- Turned by a hand knob on top of a machine's base, it clamps the machine to a floor rail by squeezing the rail's lips.
- Heights are from the top of the lips, on the rod's axis.
- Pad on the lips: 0 to 6.35 mm, bore 13 mm. It must stay on the rod when the clamp is slack.
- Shoe under the lips: −15.4 to −2.7 mm when tight, tapped M12. It is kept from turning and drops 3.5 mm to release.
- Rail floor: −37.3 mm. Gap between the lips: 42 mm.
- Guide bush: 11 to 72 mm, bore 19.5 mm.
- Deck: underside at 312.5 mm, hole 16 mm.
- Knob: underside at 324 mm, tapped M12, 22 mm deep, with a 6 mm lock nut below it.
- Hand torque: 5 N m normally, 9 N m at most.
- Dusty, indoors. Make 60 a year.

The rod must push the pad down while it pulls the shoe up, so the clamping force closes on itself and the bush takes only side pushes. I use 19.05 mm bright bar of free-cutting steel. It runs in the bush as drawn, with 0.45 mm of play, and only the ends are turned.

The lower end steps down to M12 at 6.35 mm, and that shoulder bears on the pad. A groove just below the pad takes a clip that keeps it on. The groove's 9 mm root is the weakest section. At 9 N m the thread pulls 9 / (0.2 x 0.012) = 3,750 N, or 59 MPa there, with up to 63 MPa of torsion.

The upper shoulder stops 3 mm under the deck, so the rod can float. Its M12 neck passes through the hole to the nut and knob. Both threads are 32 mm long. Zinc plating protects it.

CAD program (CadQuery, mm):

```python
"""Lock rod. It floats in its bush. Its shoulder bears on the pad and its thread draws up the shoe, so the lock pinches the rail's lips and lifts nothing.

z = 0 is the floor; the top of the lips, from which the brief counts, is at z = 68."""

import cadquery as cq

HOOD_T = 1.52
TRACK_T = 2.66
PLATE_T = 6.35
TIE_H = 28
RAIL_H = 40
RAIL_FLOOR, RAIL_TOP = TIE_H + TRACK_T, TIE_H + RAIL_H
BASE_TOP = 382
DECK_Z = BASE_TOP - HOOD_T
LOCK_ROD_D = 19.05
KNOB_Z = 392
LOCK_ROD_ZS = (RAIL_FLOOR + 5, RAIL_TOP + PLATE_T, DECK_Z - 3, KNOB_Z + 20)  # its tip, two shoulders and top
PAD_CLIP, PAD_GROOVE_W, PAD_GROOVE_Z = (9, 18.5, 1.1), 1.3, RAIL_TOP - 1.5  # DIN 6799: groove, outside, thickness
LOCK_ROD_OUT = [(10, LOCK_ROD_ZS[0]), (12, LOCK_ROD_ZS[0] + 1), (12, LOCK_ROD_ZS[1]), (LOCK_ROD_D - 1, LOCK_ROD_ZS[1]), (LOCK_ROD_D, LOCK_ROD_ZS[1] + 0.5),
                (LOCK_ROD_D, LOCK_ROD_ZS[2] - 0.5), (LOCK_ROD_D - 1, LOCK_ROD_ZS[2]), (12, LOCK_ROD_ZS[2]), (12, LOCK_ROD_ZS[3] - 1), (10, LOCK_ROD_ZS[3])]


def turn(outside):
    """Revolves a profile of (diameter, z) about z."""
    profile = [(0, outside[0][1])] + [(d / 2, z) for d, z in outside] + [(0, outside[-1][1])]
    return cq.Workplane("XZ").polyline(profile).close().revolve(360, (0, 0), (0, 1))


groove = (
    cq.Workplane("XY", origin=(0, 0, PAD_GROOVE_Z))
    .circle(LOCK_ROD_D / 2)
    .circle(PAD_CLIP[0] / 2)
    .extrude(PAD_GROOVE_W)
)
lock_rod = turn(LOCK_ROD_OUT).cut(groove)

result = lock_rod
```
